What the technician grips to release an optical module and draw it from a switch. Measured from the module's nose (x 0, forward negative) and underside (z 0), in mm:

- Fixed to two steel prongs, 0.4 thick, at y ±7.95, x -4.1 to -1, z 1 to 7.4. Each has 1.2 holes at x -2.55, z 2.6 and 5.6. They move 2.3 forward.
- Beside the prongs' roots the nose has notches, y beyond 7.2, x 0 to 3.5, z above 5.1. From x -1 the prongs' strip runs back through them as bands, at the same y and 0.4 thick, from z 4.9 to at least 7.4.
- A fibre plug leaves the port between the prongs. Keep 12.6 of width free for the first 18 in front, and everything above z 1 beyond that.
- Room: y ±9.5, z -5 to 10, x down to -50; other cables are close by.
- Pull: 30 N, often repeated, bare fingers, up to 70 °C.
- Yearly need: 200,000.

Cables stand close all round, so the tab should bend aside rather than snag or break. TPU does that, and moulding it straight over the prongs saves a joint. It flows through their holes: 15 N a side over four sheared faces of 1.2 diameter is 15 / (4 x 1.13) = 3.3 MPa.

- Two legs run forward beside the plug, 12.7 or more apart. Past the nose they drop in a wave to below z 1, so that the cable passes over the grip.
- The legs are about 2 x 2.5 at their thinnest, which gives some 3 MPa of plain tension at 30 N; bending in the wave comes on top.
- The grip joins them from x -29.7 to -39, beyond the plug, and is about 16 wide. A dish 0.5 deep inside a rim gives the fingers hold.
- Edges are rounded by 0.55, and the sides have 0.6 degrees of draft.
- Small ears run back along the prongs into the nose's notches.

CAD program (CadQuery, mm):

```python
"""Pull tab."""

import cadquery as cq

HALF = 18.35 / 2
NOSE_TOP = 10
NOSE_SEAM = 5.1
STRIP, RUN = 0.4, 0.15  # the steel's thickness, and the ears' clearance above the notches' floor
BRIDGE_REAR = 3.3
BAND_Y = 7.95
BAND_BOTTOM = 4.9
PRONG_FRONT, PRONG_REAR, PRONG_BOTTOM, PRONG_TOP = -4.1, -1, 1, 7.4  # inside the tab
KEY_HOLES, KEY_HOLE = [(-2.55, 2.6), (-2.55, 5.6)], 1.2  # the tab flows through them
TAB_END, TAB_LOW, GRIP_EDGE, GRIP_RIM, GRIP_DISH, TAB_EDGE, TAB_DRAFT = -39, -3.4, -29.7, 1.8, 0.5, 0.55, 0.6
TAB_TOP = [(-0.1, 7.9, 0), (-4.8, 7.9, 1.8), (-6.1, 3.7, 1.5), (-13, 3.2, 9), (-18, 0.8, 9), (TAB_END - 1, -0.9, 0)]
TAB_BOTTOM = [(TAB_END - 1, TAB_LOW - 0.1, 0), (-18, -2, 9), (-13, 0.5, 9), (-7, 0.9, 1.5), (-5.3, -0.4, 1), (-0.3, -0.4, 0)]
TAB_OUTSIDE = [(1, 9.15, 0), (-6, 9.15, 9), (-11, 8.5, 9), (TAB_END, 7.8, 4.5)]
TAB_INSIDE = [(2, 6.4, 0), (-18, 6.35, 9), (GRIP_EDGE, 5.6, 1.2)]
EAR_END, EAR_BOTTOM, EAR_TOP, EAR_Y = 3.2, NOSE_SEAM + RUN, 6.9, 9


def outline(corners):
    """A sketch through corners (u, v), or (u, v, radius) where one has a radius of its own."""
    points = [c[:2] for c in corners]
    sketch = cq.Sketch().polygon([*points, points[0]])
    for u, v, r in ((*c, 0)[:3] for c in corners):
        if r:
            sketch = sketch.vertices(cq.selectors.NearestToPointSelector((u, v, 0))).fillet(r).reset()
    return sketch


def both_sides(corners):
    """Half a plan and its mirror image."""
    return [*corners, *[(x, -y, *r) for x, y, *r in reversed(corners)]]


plan = outline(both_sides(TAB_OUTSIDE)).face(outline(both_sides(TAB_INSIDE)), mode="s")
profile = cq.Workplane("XZ").placeSketch(outline(TAB_TOP + TAB_BOTTOM)).extrude(HALF + 1, both=True)
tab = (
    cq.Workplane("XY", origin=(0, 0, TAB_LOW - 0.2))
    .placeSketch(plan)
    .extrude(NOSE_TOP - TAB_LOW, taper=TAB_DRAFT)
    .intersect(profile)
)

# round the rims, where the upright walls meet the top and the bottom
upright = [f for f in tab.faces().vals() if abs(f.normalAt().z) < 0.02]
wall_edges = [e for f in upright for e in f.Edges()]
rims = [e for e in tab.edges().vals() if e.Center().x < -1 and sum(e.isSame(w) for w in wall_edges) == 1]
tab = tab.newObject(rims).fillet(TAB_EDGE)

# the grip is dished inside its rim
(x0, z0, _), (x1, z1, _) = TAB_TOP[-2:]
grip = cq.Plane(origin=(x0, 0, z0), xDir=(x0 - x1, 0, z0 - z1), normal=(z1 - z0, 0, x0 - x1))
dish = [(GRIP_EDGE + 3 - x0, TAB_INSIDE[-1][1]), (TAB_END + GRIP_RIM - x0, TAB_INSIDE[-1][1] + 0.1, TAB_OUTSIDE[-1][2] - GRIP_RIM)]
tab = tab.cut(cq.Workplane(grip).placeSketch(outline(both_sides(dish))).extrude(-GRIP_DISH, taper=20))

# ears that lie in the nose cap's notches
ears = (
    cq.Workplane("XY", origin=((PRONG_REAR + EAR_END) / 2, 0, EAR_BOTTOM))
    .rarray(1, BAND_Y + EAR_Y, 1, 2)
    .rect(EAR_END - PRONG_REAR, EAR_Y - BAND_Y)
    .extrude(EAR_TOP - EAR_BOTTOM)
)
tab = tab.union(ears)

# slots for the latch slider's prongs and the bands that run past the ears
prong = [(PRONG_FRONT, PRONG_BOTTOM), (PRONG_REAR, PRONG_BOTTOM, 0.5), (PRONG_REAR, BAND_BOTTOM, 1),
         (BRIDGE_REAR, BAND_BOTTOM), (BRIDGE_REAR, PRONG_TOP), (PRONG_FRONT, PRONG_TOP, 0.5)]
prongs = (
    cq.Workplane("XZ", origin=(0, BAND_Y + STRIP / 2, 0))
    .placeSketch(outline(prong).push(KEY_HOLES).circle(KEY_HOLE / 2, mode="s").reset())
    .extrude(STRIP)
    .mirror("XZ", union=True)
)
result = tab.cut(prongs)
```
